At the tail of a hired-out robot one piece carries the controls. Facing rearward are a 22 mm stop button that stands out 22 mm, a 22 mm main switch with a body of 48 x 48 x 50 mm behind, two fuse holders and a charge socket of 16 mm. Facing up are three 16 mm sockets. None may turn in its hole. The deck's top is at z 127, with M6 screws from below at x -207, y ±24 (x forward from the drive axle). Steel guards at each side have inner faces at y ±70 and end at x -252; every control must stay ahead of that. A battery tray begins at x -165, between z 182 and 208. The button may be struck with 200 N. 400 a year.

Controls face two ways and the fixing is on the deck, so a C does it in one piece: foot, face and roof. It is 3 mm S235, laser cut and bent.

The face is at x -226, which leaves the button 4 mm inside the guards' ends. The width of 134 mm gives 3 mm to each guard, and the 58 mm roof stops 3 mm short of the tray.

A blow on the button, at z 174, bends the foot with 9.1 N m at the screws. There 118 mm of width remains beside the nut holes, and the stress is 51 MPa.

The laser cuts the anti-turn shapes at no extra step: a 3.2 mm key notch in the 22.3 mm holes, and two flats, 15.1 mm apart, in the 16.3 mm ones. Two weld nuts sit on the foot, so the screws go in from under the deck, where no wiring is in the way.

CAD program (build123d, mm):

```python
"""Switch panel."""

from math import acos, sin, tan
from build123d import *

RIGHT, LEFT = -1, 1
SIDES = (RIGHT, LEFT)
WELD_NUT = {6: (11, 5, 8), 8: (14, 6.5, 10.5)}  # DIN 929: across flats, height, hole for its pilot
DECK = 127
PANEL_X, PANEL_T, PANEL_W, PANEL_TOP, PANEL_FOOT, PANEL_ROOF = -226, 3, 134, 208, 40, 58
LARGE_HOLE, KEY_NOTCH = 22.3, (3.2, 24.1)  # IEC 60947-5-1: the notch's width, and the size over hole and notch
SMALL_HOLE = 16.3
SMALL_FLATS = 15.1
STOP_AT, SWITCH_AT, CHARGE_AT, FUSE_AT, OUTLET_FUSE_AT = (0, 174), (-41, 166), (40, 184), (26, 150), (52, 150)
ROOF_X, ROOF_YS = -188, (0, 26, 52)
PANEL_SCREWS = [(PANEL_X + 19, side * 24) for side in SIDES]


def rounded(corners):
    """A face through corners (x, y) or (x, y, radius)."""
    points, ends = [Vector(*c[:2]) for c in corners], []
    for k, (corner, p) in enumerate(zip(corners, points)):
        r = corner[2] if len(corner) > 2 else 0
        a, b = (points[k - 1] - p).normalized(), (points[(k + 1) % len(points)] - p).normalized()
        half = acos(a.dot(b)) / 2
        ends.append((p + a * (r / tan(half)), p + (a + b).normalized() * (r / sin(half) - r), p + b * (r / tan(half))) if r else (p,))
    edges = [Edge.make_three_point_arc(*e) for e in ends if len(e) == 3]
    edges += [Edge.make_line(a[-1], b[0]) for a, b in zip(ends, ends[1:] + ends[:1]) if (a[-1] - b[0]).length > 1e-6]
    face = Face(Wire.combine(edges)[0])
    return face if face.normal_at().Z > 0 else -face


def folded(line, t):
    """The section of a sheet of thickness t, lying left of the line and bent at an inside radius of t."""
    points, near, far = [Vector(*p) for p in line], [], []
    ways = [(b - a).normalized() for a, b in zip(points, points[1:])]
    for p, a, b in zip(points, ways[:1] + ways, ways + ways[-1:]):
        turn, across = a.cross(b).Z, Vector(-a.Y - b.Y, a.X + b.X) * (t / (1 + a.dot(b)))
        radii = (0, 0) if abs(turn) < 1e-9 else (2 * t, t) if turn > 0 else (t, 2 * t)
        near.append((p.X, p.Y, radii[0]))
        far.append((p.X + across.X, p.Y + across.Y, radii[1]))
    return rounded(near + far[::-1])


def keyed_hole():
    """For a part of 22 mm; the notch, toward +x, takes its key."""
    with BuildSketch() as hole:
        Circle(LARGE_HOLE / 2)
        Rectangle(KEY_NOTCH[1] - LARGE_HOLE / 2, KEY_NOTCH[0], align=(Align.MIN, Align.CENTER))
    return hole.sketch


def flatted_hole():
    """For a part of 16 mm, with a flat toward +y and -y."""
    with BuildSketch() as hole:
        Circle(SMALL_HOLE / 2)
        Rectangle(2 * SMALL_HOLE, SMALL_FLATS, mode=Mode.INTERSECT)
    return hole.sketch


with BuildPart() as part:
    with BuildSketch(Plane.XZ):
        add(folded([(PANEL_X + PANEL_ROOF, PANEL_TOP), (PANEL_X, PANEL_TOP), (PANEL_X, DECK), (PANEL_X + PANEL_FOOT, DECK)], PANEL_T))
    extrude(amount=PANEL_W / 2, both=True)
    fillet(part.edges().filter_by(Axis.Z).filter_by_position(Axis.X, PANEL_X + PANEL_FOOT, 0), 4)
    with BuildSketch(Plane.YZ.offset(PANEL_X)):
        with Locations(STOP_AT, SWITCH_AT):
            add(keyed_hole(), rotation=90)
        with Locations(FUSE_AT, OUTLET_FUSE_AT, CHARGE_AT):
            add(flatted_hole(), rotation=90)
    extrude(amount=PANEL_T, mode=Mode.SUBTRACT)
    with BuildSketch(Plane.XY.offset(PANEL_TOP)):
        with Locations(*[(ROOF_X, y) for y in ROOF_YS]):
            add(flatted_hole())
    extrude(amount=-PANEL_T, mode=Mode.SUBTRACT)
    with Locations(*[(x, y, DECK + PANEL_T) for x, y in PANEL_SCREWS]):
        Hole(WELD_NUT[6][2] / 2, PANEL_T)

result = part.part
```
